- Fixed leads in a machine cabinet have to pass a lifting column without being caught. This part guards them, one on each side.
- Datum: lift axis and deck top.
- It runs along a 19 mm foot plate, whose side edge is 166 mm from the axis. The cabinet wall is at 194 mm.
- The guarded stretch goes from the plate's rear edge, 110 mm behind the axis, to the mast's far face, 265 mm in front.
- Moving parts come down to 49 mm above the deck.
- Leads on one side: a 13 mm mains cord and a 4 mm earth wire. On the other: a 10 mm air tube and two 4 mm sensor leads. The ends must not chafe them.
- Nothing loads it but the leads and a careless hand.
- 300 a year.

There are 28 mm between foot plate and cabinet wall, and 49 mm under the moving parts. A 25.4 mm square tube fits both. It lies on the deck against the plate's edge, nearly 3 mm from the wall, with its top 24 mm below the column's lowest point.

With a 1.6 mm wall it is 22.2 mm clear inside. Standard edge bushes in the ends leave about 20 mm, enough for the cord with its earth wire, or the air tube with both sensor leads. The bushes also cover the sawn edges.

The tube is S235, sawn to 375 mm, so it covers the whole stretch. It has no holes or bends, and both sides use the same piece. It is welded to the foot plate's edge and painted with it. An open channel would need a lid to keep the leads down.

CAD program (OpenSCAD, mm):

```openscad
// Cable duct, drawn about its own middle line, which lies 178.7 mm beside the lift axis and 12.7 mm above the deck.
// z runs forward, with the lift axis at z = 0; y is up.

$fn = 96;

COLUMN = 190.5;
MAST_FOOT_X = [-110, 315];
DUCT = 25.4;
DUCT_WALL = 1.6;
CARRIAGE_THICK = 12.7;
GUIDE_HEIGHT = 40;
RAIL_PAD_THICK = 15.5;
BLOCK_X = COLUMN / 2 + CARRIAGE_THICK;
MAST_X = BLOCK_X + GUIDE_HEIGHT + RAIL_PAD_THICK;
MAST_DEPTH = 101.6;

DUCT_X = [MAST_FOOT_X[0], round(MAST_X + MAST_DEPTH)];

// A centred rectangle with corners of radius r.
module rounded_rect(width, height, r) {
    offset(r = r)
        square([width - 2 * r, height - 2 * r], center = true);
}

module box_tube(width, height, wall, r, z) {
    translate([0, 0, z[0]])
        linear_extrude(height = z[1] - z[0])
            difference() {
                rounded_rect(width, height, r);
                rounded_rect(width - 2 * wall, height - 2 * wall, max(r - wall, 0));
            }
}

box_tube(DUCT, DUCT, DUCT_WALL, 2 * DUCT_WALL, DUCT_X);
```
